- Front cover of a drone's body; keeps showers and knocks off the battery bay, and carries a safety button.
- Datum: x forward and y sideways from body centre, z up from the ground.
- Side panels: inner faces at y = ±98, outer at ±100. Front edge from (x 104, z 243.5) to (116, 280), then upright to z = 301. Screw holes for M2.5 at x = 99, z = 256.
- Above z = 301 the arm roots leave the corners; the cover must start ahead of x = 121 there.
- Middle deck: underside at z = 336.5, M3 screws from above at (134, ±25). The canopy's rim starts at z = 339.7.
- Must enclose deck corners at (143, ±58) on the middle deck and (140, ±62) on the lower deck, which lies at z = 298.5 to 301.5.
- Must clear the belly plate (z = 243.5 to 246.5, front edge at x = 105.5) and the battery tray (underside at z = 249.5, front at x = 114.3, lower edge rounded to 4.6 mm) with the 1 mm straps round it.
- Button: snaps into a 12 mm hole at z = 318, y = 0, in a wall about 2 mm thick.
- No load but air and handling. Sun all day.
- 150 a year; any mould must do without slides.

ASA stands sunlight without paint, and a moulding gives the same visible surface each time. The wall is 2.2 mm.

Everything follows from one pull direction, straight forward. The flat front at x = 149 has the button's hole in that direction. Below z = 277 the front slopes back to the belly, and the sides run in to a 120 mm wide front, clear of both decks' corners. The lowest side walls have 0.7° of draft.

Two lugs reach back behind the side panels and two under the middle deck. They are drafted tongues that grow out of the wall, so they draw with the rest. Their screw holes lie across the pull and would need slides, so they are drilled afterwards: 3.5 mm for M2.5 inserts at the sides, 4 mm for M3 inserts under the deck.

The rim keeps 0.2 mm from the panels and steps forward to x = 122 at the arm roots.

CAD program (CadQuery, mm):

```python
"""Nose cover."""

import math
import cadquery as cq

ROOT_H, PLATE_T, PANEL_T = 35, 3, 2
LOW_Z = 319  # front arms
BELLY_Z = 243.5
MID_Z = LOW_Z + ROOT_H / 2
BAY_Z = MID_Z + PLATE_T
NOSE_DECK_Z = LOW_Z - ROOT_H / 2 - PLATE_T
HALF_W = 100  # half the body's width
INNER_W = HALF_W - PANEL_T
SEAM = 0.2
PANEL_FRONT = 116
PANEL_KNEE = 280
PANEL_FOOT = (-105, 104)
COVER_LUG_X = 99
COVER_LUG_Z = 256
WALL, DRAFT, LUG_T, LUG_H, SNOUT_LUG_T = 2.2, 0.7, 3.2, 8, 4.1
NOSE_X = 149
NOSE_W = 60
NOSE_KNEE = 277
NOSE_FOOT = 110
SNOUT_HOLES = [(134, -25), (134, 25)]
SWITCH_D = 12
SWITCH_Z = 318
SIDES = (-1, 1)


def tan(degrees):
    return math.tan(math.radians(degrees))


def bore(d, depth, way, point):
    """The tool for a hole into a face that looks along way."""
    return cq.Workplane(cq.Plane(origin=point, normal=way)).circle(d / 2).extrude(-depth)


def wall_facet(a, b, z):
    """An upright facet through a and b at height z."""
    return [(*a, z), (*b, z), (*a, z + 10)]


def slope_facet(a, b):
    """A facet that runs right across, through two points (x, z)."""
    return [(a[0], 0, a[1]), (b[0], 0, b[1]), (a[0], 10, a[1])]


def outward(facet):
    a, b, c = [cq.Vector(*p) for p in facet]
    normal = (b - a).cross(c - a).normalized()
    return normal * math.copysign(1, normal.dot(a - cq.Vector(0, 0, LOW_Z)))


NOSE_FACETS = [
    slope_facet((NOSE_X, NOSE_KNEE), (NOSE_X, BAY_Z)),
    slope_facet((NOSE_X, NOSE_KNEE), (NOSE_FOOT, BELLY_Z)),
    wall_facet((PANEL_FRONT, HALF_W), (NOSE_X, NOSE_W), BAY_Z),
    wall_facet((PANEL_FOOT[1], HALF_W), (PANEL_FOOT[1] + 10, HALF_W - 10 * tan(DRAFT)), BAY_Z),
]
NOSE_RIM = [
    (PANEL_FOOT[1] + SEAM, BELLY_Z),
    (PANEL_FRONT + SEAM, PANEL_KNEE),
    (PANEL_FRONT + SEAM, NOSE_DECK_Z + 2.5),
    (122, NOSE_DECK_Z + 2.7),
    (122, BAY_Z),
]


def faceted(facets, inset=0):
    """The solid behind a set of facets and their mirror images; inset gives the room inside a wall."""
    solid = cq.Workplane("XY", origin=(0, 0, 325)).box(400, 300, 250)
    for points in facets:
        (x, y, z), normal = points[0], outward(points)
        for side in SIDES if abs(normal.y) > 1e-6 else (1,):
            plane = cq.Plane(origin=(x, side * y, z), normal=(normal.x, side * normal.y, normal.z))
            beyond = cq.Workplane(plane).workplane(offset=-inset).rect(1000, 1000).extrude(600)
            solid = solid.cut(beyond)
    return solid


def lugs(x, places, size, length):
    """Drafted tongues that grow from their tips at x toward a cover's wall."""
    width, height = size
    growth = 2 * length * tan(0.5)
    tongues = cq.Workplane("YZ")
    for y, z in places:
        tongues = tongues.union(
            cq.Workplane("YZ", origin=(x, y, z))
            .rect(width, height)
            .workplane(offset=length)
            .rect(width + growth, height + growth)
            .loft()
        )
    return tongues


def cover_side(rim, x, half=120):
    """All that lies between an end cover's rim and the plane x."""
    points = [*rim, (x, rim[-1][1]), (x, rim[0][1])]
    return cq.Workplane("XZ").polyline(points).close().extrude(half, both=True)


LUG_Y = INNER_W - 0.1 - LUG_T / 2


def nose_moulding():
    """The nose's shell, with lugs behind the side panels and under the snout."""
    side_lugs = lugs(
        COVER_LUG_X - LUG_H / 2,
        [(side * LUG_Y, COVER_LUG_Z) for side in SIDES],
        (LUG_T - 0.2, LUG_H),
        40,
    ).intersect(faceted(NOSE_FACETS, WALL / 2))
    snout_x = SNOUT_HOLES[0][0]
    snout_lugs = lugs(
        snout_x - LUG_H / 2,
        [(y, MID_Z - 0.15 - SNOUT_LUG_T / 2) for _, y in SNOUT_HOLES],
        (LUG_H + 1, SNOUT_LUG_T),
        NOSE_X - 1 - snout_x + LUG_H / 2,
    )
    return (
        faceted(NOSE_FACETS)
        .cut(faceted(NOSE_FACETS, WALL))
        .intersect(cover_side(NOSE_RIM, 170))
        .union(side_lugs)
        .union(snout_lugs)
        .cut(bore(SWITCH_D + 0.1, WALL, (1, 0, 0), (NOSE_X, 0, SWITCH_Z)))  # safety switch
    )


def make_nose_cover():
    cover = nose_moulding()
    # M2.5 inserts
    for side in SIDES:
        cover = cover.cut(bore(3.5, LUG_T + 1, (0, side, 0), (COVER_LUG_X, side * (INNER_W + 0.2), COVER_LUG_Z)))
    for x, y in SNOUT_HOLES:
        cover = cover.cut(bore(4, SNOUT_LUG_T + 1, (0, 0, 1), (x, y, MID_Z + 0.2)))
    return cover


result = make_nose_cover()
```
